When a 24 V coil is switched on, this fixed pole pulls up the 6 mm plunger of a nitrogen vent valve and stops it; it also closes the plunger's stainless guide tube against 0.5 bar gauge, backs a 3 mm closing spring and holds the coil. Measured from the tube's upper end, 8 mm outside and 6.2 mm inside, the shut plunger stands 6.1 mm down and must lift 0.7 mm. The coil has an 8.2 mm bore, slips over tube and pole and ends 14.5 mm up, under a 1.2 mm washer with a 5.3 mm hole and an M5 lock nut 6.2 mm high, tightened to 0.5 Nm; it reaches about 85 C, and 600 poles are needed a year.

The coil's field has to pass through the pole to the plunger, which calls for a magnetic steel; 430 stainless is one, and it doesn't rust. The pole is solid and turned from bar.

Its lower end, 6.16 mm across, reaches 5.4 mm into the tube and so leaves the plunger exactly 0.7 mm. The flat end face is both stop and spring seat. Above the tube the body is 8 mm across, the same as the tube, so the coil slides over both. A 0.4 mm chamfer where they meet makes room for a weld, which seals the joint and is dressed flush.

The body ends 2 mm below the coil's top. The washer therefore presses on the coil and not on the pole's shoulder. The M5 stud stands 9 mm above the coil, enough for washer and nut with 1.6 mm to spare. Tightening loads it with about 0.5/(0.2 x 0.005) = 500 N, or 35 MPa.

CAD program (CadQuery, mm):

```python
"""Pole. z points up along the guide tube, whose upper end is at z = 40."""

import math
import cadquery as cq

EDGE = 0.4
FIT = 0.02
BLOCK_T = 22
SEAT_Z = 7.8
TUBE_HEX = 2.5
TUBE_R = 4
TUBE_BORE_R = 3.1
TUBE_TOP = 40
STUD_THREAD = 5
STUD_L = 9
PLUNGER_L = 26
STROKE = 0.7
SEAL_T = 1.5
SEAL_POCKET = 1.2
SEAL_BITE = 0.2
COIL_L = 30
PLUNGER_Z, COIL_Z = SEAT_Z - SEAL_BITE + SEAL_T - SEAL_POCKET, BLOCK_T + TUBE_HEX
POLE_Z = PLUNGER_Z + PLUNGER_L + STROKE
COIL_TOP = COIL_Z + COIL_L


def stub(d, tip, shoulder):
    """Profile of a chamfered, threaded end."""
    return [(0.4 * d, tip), (d / 2, tip + math.copysign(0.1 * d, shoulder - tip)), (d / 2, shoulder)]


POLE_STUD = [*stub(STUD_THREAD, COIL_TOP + STUD_L, COIL_TOP - 2), (TUBE_R, COIL_TOP - 2)]
POLE_SPIGOT = [(TUBE_BORE_R - FIT, POLE_Z), (TUBE_BORE_R - FIT, TUBE_TOP), (TUBE_R - EDGE, TUBE_TOP), (TUBE_R, TUBE_TOP + EDGE)]
profile = [(0, POLE_Z)] + POLE_SPIGOT + POLE_STUD[::-1] + [(0, COIL_TOP + STUD_L)]

result = cq.Workplane("XZ").polyline(profile).close().revolve(360, (0, 0, 0), (0, 1, 0))
```
